A robot's floor track stands on M24 jack screws, which pass through the outward toe of a steel angle along each side. The toe needs support beside every screw.

- Datum: the inside corner of the angle. The toe runs 70 mm out from the upright web, which rises 165 mm above it. Both are 15 mm thick.
- The screw's axis is 38 mm from the web. One support stands on either side of it, centred 45 mm away along the track.
- The screw's hexagon head, 36 mm across flats, sits on the toe and is turned with a spanner.
- Load: up to 60 kN through one screw, shared by its two supports.
- Dry, dusty hall.
- 960 a year.

Unsupported, the toe would bend at the web under 60 kN x 38 mm = 2.3 kNm. Even if 120 mm of its length helped, that is about 500 MPa in 15 mm of mild steel, so it would yield.

A triangular plate on either side carries the moment into the web. Each takes 30 kN x 38 mm = 1.14 kNm. The plate is 80 mm high and 12 thick; with all that height welded to the web, it would see 89 MPa.

But a sharp inner corner wouldn't fit: a rolled angle this thick has a root radius of about 15 mm, which would hold the plate some 4 mm off both toe and web. So that corner is clipped by 20 mm at 45 degrees. This leaves 60 mm of height at the web and gives 158 MPa, still within S235.

It reaches 68 mm out, 2 mm short of the toe's edge. Its ends are cut blunt, 12 mm high at the toe and 12 mm wide at the top, so that a weld has metal to melt into rather than a feather edge. With its face 39 mm from the screw's axis, about 18 mm stays free beside the head's corners for the spanner.

At 960 a year, a flat outline without holes or bends suits the laser: it is cut from plate and welded on.

CAD program (build123d, mm):

```python
"""Jack gusset. Ties the side's toe to its web, on either side of a jack screw."""

import math
from build123d import *

JACK_GUSSET = (68, 80, 12)
JACK_GUSSET_CLIP = 20  # Clears the angle's root radius


def outline(corners, radius=0, plane=Plane.XY):
    """A polygon as a face; a corner may carry its own radius as a third number."""
    face = Face(Wire.make_polygon([corner[:2] for corner in corners]))
    for corner in corners:
        if r := corner[2] if len(corner) > 2 else radius:
            face = face.fillet_2d(r, [min(face.vertices(), key=lambda v: math.dist((v.X, v.Y), corner[:2]))])
    return face.moved(plane.location)


def prism(corners, start, end, plane=Plane.XY, radius=0):
    return Solid.extrude(outline(corners, radius, plane.offset(start)), plane.z_dir * (end - start))


reach, height, thick = JACK_GUSSET
with BuildPart() as part:
    add(prism([(JACK_GUSSET_CLIP, 0), (reach, 0), (reach, 12), (12, height), (0, height), (0, JACK_GUSSET_CLIP)], -thick / 2, thick / 2, Plane.XZ))

result = part.part
```
